Stiffen the 3 mm aluminium lid of a robot's hull from below, and give its payload rails something to screw into. Two are used, one near each end of the rails.

- The payload is 35 kg; at 3 g each of the two takes 515 N, half from each rail. The rails are centred 96 mm either side of the middle.
- The lid is held by screws 156 mm either side of the middle.
- Rail screws: M5, at 86 and 106 mm each side of the middle, all on one line, put in from above. Nobody can hold a nut below.
- The part drops with the lid through an opening 284 mm wide.
- A battery strap lies 22 mm under the lid.
- Damp air inside the hull, -20 to 60 °C.
- Yearly need: 600.

Between the rails the bending moment is 257 N × (156 − 96) mm = 15.4 N·m. A flat strip of 40 × 2 mm would see 580 MPa and yield. With both long edges bent down into a channel 15 mm deep, the stress at the screw holes falls to about 69 MPa, against 235 for S235. The channel still leaves 7 mm above the battery strap.

It is laser-cut from 2 mm sheet, bent twice and zinc plated. A length of 276 mm passes the opening with 4 mm to spare at each end.

Four 6.4 mm holes take clinched M5 nuts, so the screws can be tightened from above. The web is 40 mm wide, which gives the lid a broad flat seat and leaves room for the nuts between the legs.

The model, in build123d:

```python
"""Crossmember."""

from build123d import *

CLINCH_HOLE = {3: 4.2, 4: 5.4, 5: 6.4}
SHELL_T = 2
RAIL_W = 40
RAIL_X = 96
RAIL_SCREW_X = [s * RAIL_X + x for s in (1, -1) for x in (-RAIL_W / 4, RAIL_W / 4)]
CROSS_L, CROSS_LINE = 276, [(20, -15), (20, 0), (-20, 0), (-20, -15)]


def outline(points, plane=Plane.XY):
    """A closed outline through (x, y) or (x, y, corner radius)."""
    with BuildSketch(plane) as sketch:
        with BuildLine():
            Polyline(*[p[:2] for p in points], close=True)
        make_face()
        for x, y, radius in (p for p in points if len(p) > 2):
            fillet(sketch.vertices().sort_by_distance((x, y, 0))[0], radius)
    return sketch.sketch


def beside(line, distance):
    """The line that runs at a distance to the left of this one."""
    ways = [(Vector(b) - Vector(a)).normalized() for a, b in zip(line, line[1:])]
    lefts = [Vector(-w.Y, w.X) for w in ways]
    moved = [Vector(p) + (a + b) * (distance / (1 + a.dot(b))) for p, a, b in zip(line, [lefts[0], *lefts], [*lefts, lefts[-1]])]
    return [(p.X, p.Y) for p in moved]


def folded(line, t, plane):
    """The section of a bent sheet that lies left of the line; inside radius t."""
    turns = [(Vector(b) - Vector(a)).cross(Vector(c) - Vector(b)).Z > 0 for a, b, c in zip(line, line[1:], line[2:])]
    other = beside(line, t)
    near = [line[0], *[(*p, 2 * t if left else t) for p, left in zip(line[1:], turns)], line[-1]]
    far = [other[0], *[(*p, t if left else 2 * t) for p, left in zip(other[1:], turns)], other[-1]]
    return outline(near + far[::-1], plane)


with BuildPart() as member:
    extrude(folded(CROSS_LINE, SHELL_T, Plane.YZ), CROSS_L / 2, both=True)
    with Locations(*[(x, 0) for x in RAIL_SCREW_X]):
        Hole(CLINCH_HOLE[5] / 2)

result = member.part
```
